Gripper fingers get swapped, and each must return to the same place on its jaw. Two of these locating pieces per finger do that, one round each screw; a gripper has three fingers.
- Seats: 6 H7, 2 mm deep, facing each other in jaw and finger. The two faces must close fully.
- An M4 screw passes through the middle.
- Sideways load: 287 N per finger, which one piece may have to take alone.
- Pushed in and pulled out by hand.
- 3,600 a year.

The two seats together are 4 mm deep, so a length of 3.8 mm lets the faces close with 0.2 mm to spare. Outside it is 5.98 mm, a close slip fit that still goes in by hand, with 0.3 mm chamfers to start it. The 4.2 mm bore clears the screw, so the sleeve locates and the screw only clamps.

That leaves 14.2 mm² of steel in shear: 287 / 14.2 = 20 MPa if one sleeve takes everything. Strength isn't the issue, but dents from repeated changes would spoil the fit. I therefore turn it from 42CrMo4 bar bought already hardened and tempered, which needs no heat treatment afterwards, and blacken it.

CAD program (FreeCAD, mm):

```python
"""Centring sleeve."""

import FreeCAD as App
import Part
from FreeCAD import Vector

LEAD = 0.3
SLEEVE_D = 6
SLEEVE_BORE = 4.2
SLEEVE_L = 3.8
SLEEVE_PLAY = 0.02
outside = SLEEVE_D - SLEEVE_PLAY
bore = SLEEVE_BORE
length = SLEEVE_L
lead = LEAD

piece = Part.makeCylinder(outside / 2, length)
if lead:
    rims = [e for e in piece.Edges if isinstance(e.Curve, Part.Circle)]
    piece = piece.makeChamfer(lead, rims)
piece = piece.cut(Part.makeCylinder(bore / 2, length + 2, Vector(0, 0, -1)))

result = piece
Part.show(result)
```
